A pair of lugs holds the rear end of the electric actuator that sets a mower's cutting height. Take the axis of its pin as the datum.

- The pin is 6 mm, horizontal and crosswise. It has 29.4 mm between its head and its washer for everything it passes through.
- The actuator's eye is 20 wide with a radius of 10; the lugs' inner faces stand 21 apart.
- The actuator's body, 44 wide, begins 14 behind the pin.
- The lugs stand on a steel cross tube. Its top is 26 below the pin, and flat from 8 ahead of the pin to 16 behind it.
- The actuator pushes or pulls with up to 1,500 N fore and aft, shared by the pair, and swings a little.
- Outdoor use, wet grass. 600 lugs a year.

Each lug takes 750 N at 26 mm above its foot, or 19.5 N m. I cut it from 4 mm S235 and weld it to the tube. Two lugs and the 21 mm gap then make 29 mm, which the pin can span.

The foot is 19 mm long, from 8 ahead of the pin to 11 behind. It starts where the tube's flat starts, and ends 3 mm before the actuator's body, which is wider than the gap and would otherwise hit it. The foot sees 19,500 / (4 × 19² / 6) = 81 MPa. The pin presses on the hole with 750 / (6 × 4) = 31 MPa.

The hole is 6.4 mm, so the pin goes in by hand after coating; it is masked from the powder. The head is 20 mm wide with rounded corners, and the small blank is tumbled to take off its burrs.

The model, in CadQuery:

```python
"""Anchor lug."""

import math
import cadquery as cq

RAIL = 50
RAIL_Z = 210
TUBE = 30
TUBE_R = 3
RAIL_LOW = RAIL_Z - RAIL / 2
CROSS_X = (-364, -125, 179, 399)
CROSS_TOP = RAIL_LOW + TUBE_R + TUBE
LUG_T = 4
CUT_HIGH = 70
CUT_HEIGHT = 45
LIFT_X = (-190, 110)
LIFT_Z = 165
ARM_L, ARM_FALL, CRANK_L = 90, 40, 79
FORK_EYE_R = 10
FORK_HOLE = 6.4
ACTUATOR_SHUT = 155
ROD_IN = CRANK_L * math.sin(math.asin((ARM_FALL + CUT_HEIGHT - CUT_HIGH) / ARM_L) - math.asin(ARM_FALL / ARM_L))
PIN_Z = LIFT_Z + CRANK_L
ANCHOR_X = LIFT_X[0] - ACTUATOR_SHUT + math.floor(ROD_IN)

foot, middle = CROSS_TOP - PIN_Z, CROSS_X[0] - ANCHOR_X
lug = (
    cq.Workplane("XY")
    .polyline([(middle - 12, foot), (middle + 7, foot), (FORK_EYE_R, FORK_EYE_R), (-FORK_EYE_R, FORK_EYE_R)])
    .close()
    .extrude(LUG_T)
    .edges("|Z and >Y")
    .fillet(8)
    .faces(">Z")
    .workplane(origin=(0, 0, 0))
    .hole(FORK_HOLE)
)

result = lug
```
